Quadcopter students land nose first. Give the right front corner of the frame a soft shoe that also serves as a foot; 1,500 a year.

Datum: frame centre, nose at negative x, y to the right, height from the ground.
- The frame's bottom plate is 2 mm thick, its underside 1.65 mm up. Its corner tab has straight edges at x = -49.8 and y = 15.8, with angled corners between.
- One shoulder screw comes from below at (-45.3, 12.75). The shoulder is 3 mm across and 0.8 mm high and seats on the plate; the head is 5 mm across and 0.8 mm thick.
- A camera plate stands on the tab out to y = 14.75, and overhangs the tab's front edge.

The shoe must not turn round its single screw, and the screw head must not touch the ground. Expect damp grass and grit.

One screw cannot stop a shoe turning, so two walls do it. They follow the tab's front and outer edges with 0.1 mm of play.

Heights count from the brief's ground level; the sole lies 1 mm below it, so the nose stands that much higher. The side wall reaches 5.4 mm above that level and is up to 1.7 mm thick. The front wall stops at 3.5 mm, because the camera plate overhangs it.

The screw's shoulder seats on the plate, so it alone sets how hard the soft floor is squeezed. The floor is 0.9 mm thick against a 0.8 mm shoulder, a squeeze of 0.1 mm. The head sits in a 5.3 mm recess. With a sole at the brief's ground level it would end only 0.05 mm up, and wear, or one firm landing on a hard floor, uses that up. So the sole reaches 1 mm lower and the recess is 1.75 mm deep, which puts the head 1.05 mm above the ground when new. The left shoe's designer is asked for the same 1 mm, or the frame stands askew.

A 249 g quadcopter that comes down on both shoes at 1 m/s brings 62 N mm to each. About 33 mm² of sole lies under the plate, 2.65 mm thick. In TPU of 90 Shore A, about 20 MPa, its stiffness is 20 × 33 / 2.65 = 250 N/mm, so it yields √(2 × 62 / 250) = 0.7 mm. That leaves 0.35 mm for wear; a shoe worn further is replaced.

TPU takes knocks and abrasion and springs back. Injection moulding asks for 2° of draft on the walls. The sole slopes inward below the plate, and the side wall's upper outer edge is rounded 0.4 mm.

CAD program (FreeCAD, mm):

```python
"""Right bumper."""

import math

import FreeCAD as App
import Part
from FreeCAD import Vector

BELLY = 1.65  # height of the bottom plate's underside
BUMPER_DROP = 1  # the sole reaches this far below the datum, to keep the screw head off the ground
CAGE_Y = 12.75
CAGE_FEET_X = (-45.3, -36.7)
FORK_X = -49.8
BUMPER_TAB = [(-40.2, 14.4, 1.2), (-42.2, 15.8, 1.2), (-47.8, 15.8, 1.5), (FORK_X, 14, 1.5)]  # a bumper sits round it
GUARD_X = -54.6
BUMPER_H, BUMPER_LOW, BUMPER_WALL_Y = 5.4, 3.5, 15.1  # heights of the side and the front wall, and where they meet
BUMPER_FRONT, BUMPER_BACK, BUMPER_IN, BUMPER_OUT = -51.8, -40.4, 9, 17.6
BUMPER_RIM = [(BUMPER_BACK, BUMPER_IN, 1), (BUMPER_BACK, 17.2, 1), (-45, BUMPER_OUT, 8), (BUMPER_FRONT, 17.2, 1.2), (BUMPER_FRONT, BUMPER_IN, 1.2)]
BUMPER_SOLE = [(-40.7, 9.2, 1), (-40.7, 15.2, 1), (-45, 17.5, 4), (-51.2, 14.6, 1.2), (-51.2, 9.2, 1.2)]
BUMPER_PLAY, BUMPER_DRAFT, BUMPER_ROUND = 0.1, 2, 0.4
SHOULDER_D = 3
SHOULDER_H = 0.8
WAFER_D = 5
BUMPER_SQUEEZE = 0.1
BUMPER_FLOOR, BUMPER_HOLE, BUMPER_SEAT = SHOULDER_H + BUMPER_SQUEEZE, SHOULDER_D + 0.1, WAFER_D + 0.3


def outline(corners, z, grow=0):
    """A wire at height z through corners (x, y, radius), moved outwards by grow."""
    bends = []
    for i, (x, y, radius) in enumerate(corners):
        corner = Vector(x, y, z)
        before = (Vector(*corners[i - 1][:2], z) - corner).normalize()
        after = (Vector(*corners[(i + 1) % len(corners)][:2], z) - corner).normalize()
        inwards = (before + after).normalize()
        half = before.getAngle(after) / 2
        corner = corner - inwards * (grow / math.sin(half))
        if radius:
            r = radius + grow
            reach = r / math.tan(half)
            bends.append((corner + before * reach, corner + inwards * (r / math.sin(half) - r), corner + after * reach))
        else:
            bends.append((corner,))
    edges = []
    for i, bend in enumerate(bends):
        if len(bend) == 3:
            edges.append(Part.Arc(*bend).toShape())
        edges.append(Part.LineSegment(bend[-1], bends[(i + 1) % len(bends)][0]).toShape())
    return Part.Wire(edges)


slope = math.tan(math.radians(BUMPER_DRAFT))

bumper = Part.makeLoft([
    outline(BUMPER_SOLE, -BUMPER_DROP),
    outline(BUMPER_RIM, BELLY),
    outline(BUMPER_RIM, BUMPER_H, -(BUMPER_H - BELLY) * slope),
], True, True)
bumper = bumper.makeFillet(BUMPER_ROUND, [e for e in bumper.Edges if e.CenterOfMass.z > BUMPER_H - 0.01])

# Seat for the plate's tab, whose edges keep the bumper from turning
tab = [(0, 0, 0), (0, BUMPER_TAB[1][1], 0)] + [(x, y, 0) for x, y, _ in BUMPER_TAB[2:]] + [(FORK_X, 0, 0)]
seat = Part.makeLoft([
    outline(tab, BELLY, BUMPER_PLAY),
    outline(tab, BELLY + BUMPER_H, BUMPER_PLAY + BUMPER_H * slope),
], True, True)
bumper = bumper.cut(seat)

# The front wall ends under the camera plate
front = [(GUARD_X, -BUMPER_WALL_Y, 0), (-GUARD_X, -BUMPER_WALL_Y, 0), (-GUARD_X, BUMPER_WALL_Y, 0), (GUARD_X, BUMPER_WALL_Y, 0)]
bumper = bumper.cut(Part.makeLoft([
    outline(front, BUMPER_LOW),
    outline(front, BUMPER_LOW + BUMPER_H, BUMPER_H * slope),
], True, True))

foot = Vector(CAGE_FEET_X[0], CAGE_Y, -BUMPER_DROP)
bumper = bumper.cut(Part.makeCylinder(BUMPER_SEAT / 2, BUMPER_DROP + BELLY - BUMPER_FLOOR, foot))
bumper = bumper.cut(Part.makeCylinder(BUMPER_HOLE / 2, BUMPER_DROP + BELLY, foot))

result = bumper
Part.show(result)
```
